- Holds the winding of a small spring movement: free one way, locked the other.
- Seat: a steel arbor 3.95 across with one flat, 1.48 from its centre and 1.6 long. A clip sits 1.5 above the wheel's underside.
- Click: pivots at (7.5, -11) from the arbor's axis. Its nose is 1.5 thick and ends in a flat face along x, from x 6.2 to 8.4, just under y = 0; the inner corner is rounded by 0.55. It pushes toward +y.
- Torque to hold: 115 N mm in use, 500 when someone winds too hard.
- The user should lose no more than a tenth of a turn on letting go.
- Greased, enclosed. Quantity 200 a year.

Twelve teeth lose 30 degrees at most, a twelfth of a turn. The tips are at radius 7 and the roots at 5, and each locking face is radial, so it meets the click's flat end squarely. They touch over about 0.8 mm. At 500 N mm that is 76 N, 63 MPa.

The flat is the harder case. It pushes about 0.9 mm off centre, so 500 N mm become some 570 N on 2 mm², near 290 MPa on average. Brass would spread there, so the wheel is C45 steel, and this is still the place to test. In normal use it sees less than a quarter of that.

It is 1.5 thick to lie under the clip. Teeth and flatted hole are milled in one set-up, which keeps them true to each other. The roots have 0.55 radii, and each tip keeps a 3 degree land in place of a knife edge.

The model, in CadQuery:

```python
"""Ratchet wheel."""

import math
import cadquery as cq


def polar(r, angle, at=(0, 0)):
    return (at[0] + r * math.cos(math.radians(angle)), at[1] + r * math.sin(math.radians(angle)))


PLAY = 0.05  # off a journal
FLAT = 0.5  # depth of a driving flat
SHEET = 1.5
SEAT_D = 4
RATCHET_TEETH, RATCHET_R, RATCHET_ROOT, RATCHET_FILLET, RATCHET_LAND = 12, 7, 5, 0.55, 3


def dee(d):
    """The hole for a shaft with a driving flat toward +y."""
    y = d / 2 - FLAT
    x = math.sqrt((d / 2) ** 2 - y**2)
    return cq.Workplane("XY").moveTo(-x, y).threePointArc((0, -d / 2), (x, y)).close()


def ratchet_outline():
    step = 360 / RATCHET_TEETH
    tooth = [(RATCHET_ROOT, 0), (RATCHET_R, 0), (RATCHET_R, RATCHET_LAND)]
    points = [polar(r, k * step + angle) for k in range(RATCHET_TEETH) for r, angle in tooth]
    return cq.Workplane("XY").polyline(points).close()


wheel = (
    ratchet_outline()
    .extrude(SHEET)
    .edges("|Z")
    .filter(lambda e: math.hypot(e.Center().x, e.Center().y) < RATCHET_ROOT + PLAY)
    .fillet(RATCHET_FILLET)
    .cut(dee(SEAT_D).extrude(SHEET))
)

result = wheel
```
